The robot's camera head turns on a fixed upright spindle. Design the part that carries the head's bearings and joins them to its floor plate.

The datum is the floor's underside. The floor is 6 mm thick, with a 38 mm bore and four M3 threads on a 25 mm radius. The spindle is 20 mm in diameter up to a shoulder 9 mm below the datum, and 17 mm above it. Two 17 × 30 × 7 ball bearings sit on it, the lower on that shoulder, the upper ending 16 mm above the datum. A 20 × 35 × 7 shaft seal goes below them.

Under the floor is a fixed well, 68 mm across, whose bottom is 20 mm below the datum. Rain gets in there. A 100 N push at the cameras, 59 mm above the datum, is the worst load. 100 a year.

Both bearings and the seal must share one axis, so they go into a single turned part, 6061-T6, made in two set-ups and anodised against the wet.

The bearing middles are 18 mm apart. The push acts 55.5 mm above the midpoint between them, and 5.55 N m / 0.018 m plus half the push puts about 360 N on the upper one, light work for this size. Each outer ring rests against a 26 mm waist between the seats, which fixes their distance.

The seats are bored 0.01 mm under 30 mm, for a firm fit. The wall round the upper one is 4 mm, inside a 37.96 mm spigot that centres the hub in the floor.

A 58 mm flange, 4 mm thick, takes the four screws from below and has 5 mm of air round it in the well. Below it a 42 mm nose holds the seal and ends 3 mm above the well's bottom, so the hub turns clear of it.

CAD program (OpenSCAD, mm):

```openscad
// Pan hub, the way up it is fitted. Heights count from the ground: the datum, the floor plate's underside, is at z = 570 (BODY_Z).

$fn = 96;
eps = 0.01;

CLEAR_M3 = 3.4;
LEAD_IN = 0.5;
TIGHT = 0.01;  // bearing seats, K7
HEAD_BEARING = [17, 30, 7];  // 6903
PAN_SEAL = [20, 35, 7];
PAN_BEARING_Z = [561, 579];
BODY_Z = 570;
PAN_HUB_Z = 553;
PAN_HUB_NOSE = 42;
PAN_HUB_FLANGE = 58;
PAN_HUB_T = 4;
PAN_HUB_D = 38;
PAN_HUB_WAIST = 26;
PAN_HUB_BOLT_R = 25;

bore = HEAD_BEARING[1] - TIGHT;
c = LEAD_IN;
low = PAN_BEARING_Z[0] + HEAD_BEARING[2];
top = PAN_BEARING_Z[1] + HEAD_BEARING[2];
d = PAN_HUB_D - 0.04;
step = PAN_HUB_Z + PAN_SEAL[2] + c;

// Revolves a half section of [diameter, z] about z.
module turned(profile) {
    rotate_extrude()
        polygon([for (p = profile) [p[0] / 2, p[1]]]);
}

module ring_of(radius, count, start = 0) {
    for (k = [0 : count - 1])
        rotate([0, 0, start + k * 360 / count])
            translate([radius, 0, 0])
                children();
}

// Drills down from z = 0.
module drill(diameter, depth) {
    translate([0, 0, -depth - eps])
        cylinder(d = diameter, h = depth + 2 * eps);
}

module hub() {
    difference() {
        turned([
            [PAN_SEAL[1] + 2 * c, PAN_HUB_Z],
            [PAN_HUB_NOSE, PAN_HUB_Z],
            [PAN_HUB_NOSE, BODY_Z - PAN_HUB_T],
            [PAN_HUB_FLANGE, BODY_Z - PAN_HUB_T],
            [PAN_HUB_FLANGE, BODY_Z],
            [d, BODY_Z],
            [d, top - c],
            [d - 2 * c, top],
            [bore + 2 * c, top],
            [bore, top - c],
            [bore, PAN_BEARING_Z[1]],
            [PAN_HUB_WAIST, PAN_BEARING_Z[1]],
            [PAN_HUB_WAIST, low],
            [bore, low],
            [bore, step + c],
            [bore + 2 * c, step],
            [PAN_SEAL[1], step],
            [PAN_SEAL[1], PAN_HUB_Z + c]
        ]);
        translate([0, 0, BODY_Z])
            ring_of(PAN_HUB_BOLT_R, 4, 45)
                drill(CLEAR_M3, PAN_HUB_T);
    }
}

hub();
```
